A spring balancer swings through about 30° on two journals welded to opposite sides of its steel tube, each taking half of a 64 kN pull. Measured from the tube's axis, the tube's surface lies at 171.5 mm and has a round seat 40 mm across and 4 deep for the journal; the inner ring of a self-aligning plain bearing, 50 mm bore and 35 wide, begins at 195 mm. Toward one end of the tube, a ring 390 mm across and 63 long is welded round it, and its near face lies 47 mm from the journals' axis. Welding will distort the tube, yet both journals must end up in line; 80 are needed a year.

Each journal carries 32 kN at the bearing's middle, 17.7 mm beyond the shoulder. That is 0.57 kN·m, or 46 N/mm² in a 50 mm shaft, so S355 is ample and, unlike a harder steel, welds easily.

At the tube the lever has grown to 41 mm and the wall is thin. So the trunnion widens there to 88 mm, which spreads the 1.3 kN·m over a long ring of weld. Under its rim the round tube falls away by up to 5.7 mm, and the weld has to fill that. A 39.8 mm stub in the tube's seat centres it first. A 58 mm shoulder ends at 194.8, leaving the bearing 0.2 mm of play.

The weld has to run all round. At 63 mm long, the ring on the tube leaves only 3 mm beside the trunnion's rim, too little for a torch, and the bending loads the weld most just there. So the ring's designer is asked to shorten it to 35 mm at its near face, which opens the gap to 31 mm. Its screw holes, 26 mm deep from the far face, still fit.

It is turned from bar, with 0.4 mm left on the journal's radius and on the shoulder. Once both are welded on, they are ground in one line to 49.98. The journal ends 4 mm inside the bearing's outer face.

CAD program (CadQuery, mm):

```python
"""Trunnion."""

import cadquery as cq

LEAD = 0.8  # lead-in chamfers
STOCK = 4  # depth of the seat in the tube
CRADLE = 195
BALL_BORE, BALL_WIDTH = 50, 35
CAN_D = 343
TRUNNION_SEAT_D = 40  # blind, so that the piston's way is unbroken


def disc(d, z, to):
    """A round step of the shaft, from z up to another z."""
    return cq.Workplane("XY", origin=(0, 0, z)).circle(d / 2).extrude(to - z)


def make_trunnion(stock=0):
    """Both journals and their shoulders are ground in line on the welded can."""
    shoulder = CRADLE - 0.2 + stock
    spigot = disc(TRUNNION_SEAT_D - 0.2, CAN_D / 2 - STOCK + 0.5, CAN_D / 2).faces("<Z").chamfer(LEAD)
    flange = disc(88, CAN_D / 2, CRADLE - 5).faces("<Z or >Z").chamfer(LEAD)
    collar = disc(BALL_BORE + 8, CRADLE - 5, shoulder).faces(">Z").chamfer(LEAD)
    journal = disc(BALL_BORE - 0.02 + 2 * stock, shoulder, CRADLE + BALL_WIDTH - 4).faces(">Z").chamfer(LEAD)
    return spigot.union(flange).union(collar).union(journal)


result = make_trunnion()
```
